At the base of a prosthetic thumb a greased worm wheel lies open on a round metal platform. It needs a cover to keep out dirt and fingertips.

- Platform: flat, 28 mm across. Datum is the centre of its face; y is toward the thumb's side, z toward the back of the hand.
- The wheel's axis passes through that centre and leans 8° toward the back. Along it lie the wheel, 15.4 mm across, up to 4 mm; then a spring of 12.5 mm diameter and a nut, up to 7.9 mm.
- The thumb's own cover turns above, from 9 mm up that axis. The two must not touch.
- A round worm housing, 11.2 mm across and with its axis 1.08 mm above the face, crosses the platform from z = 4.65 upward, between y = -8.8 and y = 9.5. A 16 mm pocket about the wheel's axis opens it to the wheel.
- A 2.4 mm hole in the platform at y = 8.3, z = -6.5 takes a 2.2 mm self-tapping screw from below, which reaches about 5 mm above the face.
- 250 a year.

The turning thumb decides the top. It is cut square to the leaning axis, 8.4 mm up, so the gap to the thumb's cover stays at 0.6 mm through the whole swing. A top parallel to the platform would rub on one side or gape on the other.

The cover is a low round cap of 26.4 mm diameter with a 1.5 mm wall. It stands straight for 4.5 mm and then tapers by 14°. The room inside is 5.7 mm high, and at its top the tapering wall is still 1.2 mm thick. The leaning wheel reaches 5.03 mm, so 0.67 mm is left. A 5.2 mm high room would leave only 0.17 mm, less than the 0.3 mm by which a sintered part may be off. A 13.5 mm opening lets spring and nut through. A straight cut 0.3 mm short of the worm housing would take the roof too, and the housing is round, so slots about 2 mm wide would stay open over the meshing teeth: a fingertip stays out, dirt does not. So the roof runs on to z = 7 mm, 0.3 mm clear of the housing, and a rim 15.4 mm across outside and 0.95 mm thick closes the opening inside the housing's pocket, from 5.5 mm up the axis to the top. The room would also stand open past the housing's ends, 2.1 mm wide at y = -8.8 mm and 1.4 mm at y = 9.5 mm. The cover's wall closes both from the face to the roof, 0.3 mm clear of the housing: the first up to z = 6 mm, short of the worm's turning coupling, the second with the lug described below. Gaps of about 0.3 mm stay open round the housing.

One screw from below holds the cover, so no head shows. It does not keep the cover from turning about it: the housing stops it one way, but the other way a push would swing it about 5°, until it rubbed on the nut. So a lug reaches to z = 7 mm past the housing's end at y = 9.5 mm, 0.3 mm clear of it. Its tip is 13.5 mm from the screw in z, so it stops the cover after 1.3°, when the opening has moved about 0.25 mm and is still clear of the nut. The screw's boss runs into the wall, which stiffens it.

Laser-sintered PA12 suits 250 small, slanted pieces: no mould, and the self-tapping screw cuts its own thread. It is smoothed and painted.

The model, in build123d:

```python
"""Rotator cover. X points up from the platform's face; the centre of that face, the brief's datum, lies at (8.5, 17, -7)."""

from build123d import *

PX, PY = (1, 0, 0), (0, 1, 0)


def point(place, *p):
    return tuple((place * Pos(*p)).position)


def way(place, v):
    return tuple(Vector(point(place, *v)) - place.position)


THUMB_FOOT, THUMB_LEAN = (8.5, 17, -7), 8
WHEEL_SHIFT = 0.4
PLATFORM_R = 14
PLATFORM_TOP = 8.5
HOOD_SCREW = (25.3, -13.5)
SWING_MODULE = 0.5
SWING_TEETH = 28
SWING_WORM_D = 5.6
SWING_WHEEL = (1, 4)
THUMB_AXIS = Pos(THUMB_FOOT) * Rot(0, -THUMB_LEAN, 0)
SWING_WORM = THUMB_AXIS * Pos(sum(SWING_WHEEL) / 2, 0, SWING_MODULE * (SWING_TEETH / 2 + WHEEL_SHIFT) + SWING_WORM_D / 2)
DRIVE_X, DRIVE_Y, DRIVE_Z = SWING_WORM.position
BARREL_R = 5.6
BARREL_Y = (8.2, 26.5)
DISC_D = 12.5
WING = [(9, -2), (9, 14), (26, 23), (31.5, 21.5), (33, 6), (38, -2), (44, -2), (46.5, 2.5), (49.5, 2.5), (49.5, -3)]
HOOD_BAND = 4.5
HOOD_TAPER = 14
CUT = Mode.SUBTRACT


def slab(x0, x1, y0, y1, z0, z1, mode=Mode.ADD):
    add(Solid.make_box(abs(x1 - x0), abs(y1 - y0), abs(z1 - z0), Plane((min(x0, x1), min(y0, y1), min(z0, z1)))), mode=mode)


def rod(at, along, d, length, mode=Mode.ADD):
    add(Solid.make_cylinder(d / 2, length, Plane(origin=at, z_dir=along)), mode=mode)


y, z = THUMB_FOOT[1:]
with BuildPart() as cover:
    rod((PLATFORM_TOP, y, z), PX, 2 * PLATFORM_R - 1.6, HOOD_BAND)
    extrude(cover.faces().sort_by(Axis.X)[-1], 12 - HOOD_BAND, taper=HOOD_TAPER)
    with BuildPart(mode=Mode.PRIVATE) as room:
        rod((PLATFORM_TOP, y, z), PX, 2 * PLATFORM_R - 4.6, 5.7)  # the leaning wheel reaches 5.03
        for out in (0, 0.12):  # the screw's boss runs into the wall
            rod((PLATFORM_TOP, HOOD_SCREW[0] + out * (HOOD_SCREW[0] - y), HOOD_SCREW[1] + out * (HOOD_SCREW[1] - z)), PX, 4.8, 6, CUT)
        rod((DRIVE_X, 2, DRIVE_Z), PY, 2 * BARREL_R + 0.6, 36)  # clear of the round worm housing
        for y0, y1 in ((0, BARREL_Y[0] - 0.3), (BARREL_Y[1] + 0.3, 40)):  # past its ends stand a wall and the lug that keeps the cover from turning
            slab(0, 22, y0, y1, z + 4, 20, CUT)
    add(room.part, mode=CUT)
    slab(0, 22, 0, 40, z + 7, 20, CUT)  # roof and lug end here
    slab(0, PLATFORM_TOP + 5, 0, BARREL_Y[0], z + 6, 20, CUT)  # the wall ends short of the worm's coupling
    rod(point(THUMB_AXIS, 5.5, 0, 0), way(THUMB_AXIS, PX), 15.4, 5)  # rim of the opening, in the housing's pocket
    rod(point(THUMB_AXIS, WING[0][0] - 0.6, 0, 0), way(THUMB_AXIS, PX), 40, 12, CUT)
    rod(THUMB_FOOT, way(THUMB_AXIS, PX), DISC_D + 1, 12, CUT)
    rod((PLATFORM_TOP, *HOOD_SCREW), PX, 1.8, 5.5, CUT)

result = cover.part
```
